Ninety-six threaded nozzles screw up into the flat underside of a cylinder block, in 8 rows of 12 at 9 mm pitch. Air must not leak past their threads, or the pipetted volume is wrong. Please design the seal between nozzles and block.

Measured from the middle of the field, the block's face reaches 38 mm across the rows and 56 mm along them. On each long side an ear, flush with the face, reaches out to 50 mm and runs 34 mm either way from the middle. Four open screw holes in the ears, at (±44.5, ±24), must stay clear. Each nozzle has a 7.5 mm flange, and above it a 5 mm collar, 0.8 mm high, that meets the block metal to metal. The gap to seal is therefore 0.8 mm. Pressures are slight. Single nozzles are unscrewed for service while the others stay in place. 300 instruments a year, one set each.

One sheet seals all 96 nozzles. Loose rings would be 96 small parts to place, and one could drop out whenever a nozzle is removed.

Silicone is soft enough to seal under a small threaded nozzle. The sheet is 1 mm thick, so the 0.8 mm gap squeezes it by a fifth. The metal collar ends the squeeze, and tightening harder changes nothing.

The holes are 5.2 mm, 0.1 mm clear of the collar all round. That leaves a sealing band 1.15 mm wide under each flange and 3.8 mm of sheet between holes. The outline is 74 x 110 mm with 5 mm corners: 1 mm inside the block's edge (ears left aside), 2.9 mm of rim outside the last holes, and clear of the screw holes.

The sheet is laser-cut, which needs no die for 300 a year.

The part in build123d (millimetres):

```python
"""Cone gasket."""

from build123d import *

CHANNEL_PITCH, CHANNEL_ROWS, CHANNEL_COLUMNS = 9, 8, 12  # ANSI/SLAS 4 well pattern
CHANNELS = [((i - (CHANNEL_ROWS - 1) / 2) * CHANNEL_PITCH, (j - (CHANNEL_COLUMNS - 1) / 2) * CHANNEL_PITCH)
            for i in range(CHANNEL_ROWS) for j in range(CHANNEL_COLUMNS)]
BLOCK_X = 38
BLOCK_Y = 56
BLOCK_R = 6
GASKET_T = 1
CONE_SEAT_D = 5

with BuildPart() as gasket:
    with BuildSketch():
        RectangleRounded(2 * BLOCK_X - 2, 2 * BLOCK_Y - 2, BLOCK_R - 1)
        with Locations(*CHANNELS):
            Circle(CONE_SEAT_D / 2 + 0.1, mode=Mode.SUBTRACT)
    extrude(amount=GASKET_T)

result = gasket.part
```
